- Carries a chair's backrest on the seat frame and lets it give: at least 3° under a 300 N lean.
- Coordinates (x forward, z up) in the seat rails' plane, from the frame's middle.
- Frame: two steel cross members with undersides at z −12.6, each tapped M8 on the centre line, at x 100 and −80. A 22.2 mm tube crosses at x −157, z 0.
- The seat ends at x −171. A table top may slide along at z −28.
- Backrest: a flat steel face, 50 mm wide, leaning back 16.3°, with M6 threads at (−207, 93) and (−238, 198).
- Test load: 560 N square to the backrest at (−222, 183), without set; 300 N for 100,000 cycles.
- Within reach of hands. 3,000 a year.

A flat bar can be fixing and spring in one. At 45 × 6.35 mm it should tilt about 4° at 300 N, which a test must confirm.

It lies under both cross members, passes 1.5 mm below the tube, turns up behind the seat and kinks back 16.3° to lie flat on the backrest. Two screws 180 mm apart take the moment. It peaks at the rear one, where the bar widens to 58 mm: 560 × 231/((58 − 10) × 6.35²/6) = 401 MPa, and the countersink adds to it. Structural steel would yield at 355 MPa, so it is 42CrMo4, hardened and tempered after bending. Toward the front screw the moment fades, and the bar narrows to 30 mm.

The M8 holes are countersunk, so no head stands out toward the table. Both bends have a 20 mm inside radius, about three thicknesses. The blank is laser cut, and its edges are brushed to R 0.5 for hands and for the powder coat.

The part in FreeCAD (millimetres):

```python
"""Back bar. A leaf spring that gives as the sitter leans back."""

from math import radians, tan

import FreeCAD as App
import Part
from FreeCAD import Vector

TUBE_D = 22.225
RAIL_Z, SEAT_SLOPE = 448, 6
RAIL_CORNER = (-157, 137)
MEMBERS = {"front": (100, 125), "rear": (-80, 95)}  # a cross member's x and its seat screws' y
M6_HOLE, M8_HOLE, BAR_M = 7, 10, 8
M8_SINK = 2.24 * BAR_M  # head of ISO 10642
BACK_X = -175
BACK_Z = 505
BACK_LEAN = 10.3
SHEET_DEPTH = 11
BAR_W, BAR_T, BAR_X, BAR_R = 45, 6.35, -189, 20
BAR_ROOT_W, BAR_FRONT_W = 58, 30  # under the seat it is widest at the rear screw, where it bends most
BAR_EDGE_R = 0.5  # its cut edges are brushed round, for the hand and the powder coat
BAR_FRONT = 116
BAR_TOP = 190
BAR_CORNER_R = 8
BAR_CLEAR = 1.5
BACK_SCREW_Z = (60, 170)
X, Y, Z = Vector(1, 0, 0), Vector(0, 1, 0), Vector(0, 0, 1)
SEAT = App.Placement(Vector(0, 0, RAIL_Z), App.Rotation(Y, SEAT_SLOPE))
BACK = App.Placement(Vector(BACK_X, 0, BACK_Z), App.Rotation(Y, -BACK_LEAN))
BAR_Z = -TUBE_D / 2 - BAR_CLEAR  # the bar's top face passes under the frame's rear run
REACH = 260  # half the size of a cutting body


def bar_screws():
    return [(x, 0) for x, _ in MEMBERS.values()]


def on_sheet(z, rise=0):
    """A place on the middle of the back core's rear face, looking forward."""
    return App.Placement(Vector(rise - SHEET_DEPTH, 0, z), App.Rotation(Y, 90))


def along(edge, axis):
    """Whether an edge runs from end to end along an axis."""
    start, end = [v.Point for v in edge.Vertexes]
    return abs((end - start).normalize().dot(axis)) > 0.9999


def bar_points():
    """The bar's front and rear faces, in the seat's frame: each from its front end, by the bend behind the seat and the kink under the backrest, to its top."""
    lean = radians(SEAT_SLOPE + BACK_LEAN)
    top = (SEAT.inverse() * BACK * on_sheet(BAR_TOP)).Base
    rear_top = (SEAT.inverse() * BACK * on_sheet(BAR_TOP, -BAR_T)).Base
    kink = top.z - (BAR_X - top.x) / tan(lean)
    front = [(BAR_FRONT, BAR_Z), (BAR_X, BAR_Z), (BAR_X, kink), (top.x, top.z)]
    rear = [
        (BAR_FRONT, BAR_Z - BAR_T),
        (BAR_X - BAR_T, BAR_Z - BAR_T),
        (BAR_X - BAR_T, kink - BAR_T * tan(lean / 2)),
        (rear_top.x, rear_top.z),
    ]
    return front, rear


def bar_plan(end):
    """The bar's outline, from its front end back to x = end, as a cutting body."""
    half = [(BAR_FRONT, BAR_FRONT_W / 2), (MEMBERS["rear"][0], BAR_ROOT_W / 2), (RAIL_CORNER[0], BAR_W / 2), (end, BAR_W / 2)]
    outline = half + [(x, -y) for x, y in reversed(half)]
    points = [Vector(x, y, -REACH) for x, y in outline]
    plan = Part.Face(Part.makePolygon(points + points[:1])).extrude(Z * (2 * REACH))
    corners = [e for e in plan.Edges if along(e, Z) and e.CenterOfMass.x > BAR_FRONT - 0.01]
    return plan.makeFillet(BAR_CORNER_R, corners)


front, rear = bar_points()
points = [Vector(x, -BAR_W, z) for x, z in front + rear[::-1]]
bar = Part.Face(Part.makePolygon(points + points[:1])).extrude(Y * (2 * BAR_W))
for (x, z), r in [
    (front[1], BAR_R),
    (rear[1], BAR_R + BAR_T),
    (front[2], BAR_R + BAR_T),
    (rear[2], BAR_R),
]:
    bend = min(bar.Edges, key=lambda e: e.CenterOfMass.distanceToPoint(Vector(x, 0, z)))
    bar = bar.makeFillet(r, [bend])

bar = bar.common(bar_plan(-2 * REACH))
top_face = max(bar.Faces, key=lambda f: f.CenterOfMass.z)
bar = bar.makeFillet(BAR_CORNER_R, [e for e in top_face.Edges if not along(e, Y)])
bar = bar.makeFillet(BAR_EDGE_R, [e for e in bar.Edges if not along(e, Y) and abs(e.Length - BAR_T) > 0.01])

for x, y in bar_screws():
    underside = Vector(x, y, BAR_Z - BAR_T)
    bar = bar.cut(Part.makeCylinder(M8_HOLE / 2, 2 * BAR_T, underside))
    bar = bar.cut(Part.makeCone(M8_SINK / 2, 0, M8_SINK / 2, underside))
for z in BACK_SCREW_Z:
    hole = Part.makeCylinder(M6_HOLE / 2, 2 * BAR_T)
    hole.Placement = SEAT.inverse() * BACK * on_sheet(z, -1.5 * BAR_T)
    bar = bar.cut(hole)

result = bar
Part.show(result)
```
